- Cover for the weighing cell of a precision balance. It keeps off draughts, the display's heat and stray magnetic fields.
- Datum: bench under the pan's middle; x right, y rearward, z up, in mm.
- Contents: x ±39, y −131 to 59. They reach z 67 behind y −83, 66 at y −102 and 59.4 at y −125.
- Support at z 20: M3 tapped bosses at x ±49, y −110 and 40, and 4 mm wide rails at x ±45. The floor is at z 14.5.
- Housing above: underside at z 71.5. Ahead of y −110 it slopes at 18°, through z 66.1 at y −115.
- Circuit boards begin at x ±55 and y 62.5.
- A 24 mm pan cone rises through it at x 0, y 0 and must never touch.
- Two cable grommets, neck 11 mm, groove 1.5 mm: left side at y −90, z 55; rear at x 14, z 54.
- 4,000 a year.

The hood has to stop magnetic fields as well as air, so it is steel; aluminium would stop only the air. At 4,000 a year I cut it by laser from 1.5 mm galvanised sheet, which suits the grommets' groove, and bend it.

The top's underside is at z 68, 1 mm above the cell, and its upper face is 2 mm below the housing. The nose slopes at 18° like the housing and stays 1.1 mm under it. The side walls are 81 mm apart inside, 1.5 mm clear of the widest contents.

The feet run the full length and lie on the rails, which closes the sides below. The end walls stop 0.5 mm above the floor. They are 80 mm wide and fit between the side walls, which are bent last; the corners are relieved where the bends meet.

The pan cone passes through a 30 mm hole with 3 mm of air all round, because any contact would add force to the reading.

The part in build123d (millimetres):

```python
"""Cell hood. A closed steel box against draughts, the display's heat and stray fields. Its nose follows the housing."""

import math
from build123d import *

SLOPE = 18
BOSS_Z = 20
HOOD_T, HOOD_W, HOOD_FOOT_W, HOOD_Z, HOOD_HEM, HOOD_HOLE = 1.5, 84, 108, 68, 15, 30
HOOD_FRONT, HOOD_KNEE, HOOD_REAR, HOOD_SCREWS = -134, -101, 61.5, [(x, y) for x in (-49, 49) for y in (-110, 40)]
GROMMET_D, SIDE_GROMMET, REAR_GROMMET = 11, ((HOOD_T - HOOD_W) / 2, -90, 55), (14, HOOD_REAR - HOOD_T / 2, 54)


def tan(degrees):
    return math.tan(math.radians(degrees))


def across(points):
    """A side view (y, z), run right across the product."""
    return Solid.extrude(Face(Wire.make_polygon([(-200, y, z) for y, z in points])), (400, 0, 0))


def bent(line, t, plane, half, radius=None):
    """Sheet of thickness t along a middle line, run half to each side of the plane. Its bends have the inside radius t, or this middle radius."""
    with BuildPart() as part:
        with BuildSketch(plane):
            with BuildLine():
                FilletPolyline(*line, radius=radius or 1.5 * t)
            trace(line_width=t)
        extrude(amount=half, both=True)
    return part.part


def mirrored(half):
    return [(-x, z) for x, z in reversed(half)] + half


HOOD_LINE = [((HOOD_W - HOOD_T) / 2, HOOD_Z + HOOD_T / 2), ((HOOD_W - HOOD_T) / 2, BOSS_Z + HOOD_T / 2), (HOOD_FOOT_W / 2, BOSS_Z + HOOD_T / 2)]
HOOD_BROW = (HOOD_FRONT + HOOD_T / 2, HOOD_LINE[0][1] - (HOOD_KNEE - HOOD_FRONT - HOOD_T / 2) * tan(SLOPE))
HOOD_SPINE = [(HOOD_BROW[0], HOOD_HEM), HOOD_BROW, (HOOD_KNEE, HOOD_LINE[0][1]), (HOOD_REAR - HOOD_T / 2, HOOD_LINE[0][1]), (HOOD_REAR - HOOD_T / 2, HOOD_HEM)]
FLAP_W, NECK_W, NECK_Y, NECK_Z = HOOD_W - 2 * HOOD_T - 1, HOOD_W - 4 * HOOD_T - 1, HOOD_KNEE - 3, HOOD_Z - 3 * HOOD_T
WALL_TOP = HOOD_Z - 2 * HOOD_T
HOOD_WALL = [(HOOD_REAR, WALL_TOP), (HOOD_REAR - 5, WALL_TOP), (HOOD_REAR - 5, 100), (HOOD_KNEE + 3, 100), (HOOD_KNEE + 3, WALL_TOP),
             (HOOD_FRONT + (WALL_TOP - HOOD_BROW[1]) / tan(SLOPE), WALL_TOP), (HOOD_FRONT, HOOD_BROW[1])]
GROMMETS = [Location(SIDE_GROMMET, (0, 90, 0)), Location(REAR_GROMMET, (90, 0, 0))]

section = bent(mirrored(HOOD_LINE), HOOD_T, Plane.XZ, -HOOD_FRONT)
spine = bent(HOOD_SPINE, HOOD_T, Plane.YZ, FLAP_W / 2)
with BuildPart() as hood:
    add(section)
    add(across([(HOOD_FRONT, 0), (HOOD_REAR, 0), *HOOD_WALL]), mode=Mode.INTERSECT)
    with BuildPart():
        add(spine)
        with Locations((0, NECK_Y, NECK_Z)), GridLocations(NECK_W + 4, 0, 2, 1):
            Box(4, 200, 10, align=(Align.CENTER, Align.MIN, Align.MIN), mode=Mode.SUBTRACT)
    Hole(HOOD_HOLE / 2)
    with Locations(*HOOD_SCREWS):
        Hole(2)
    with Locations(*GROMMETS):
        Cylinder(GROMMET_D / 2, 2 * HOOD_T, mode=Mode.SUBTRACT)

result = hood.part
```
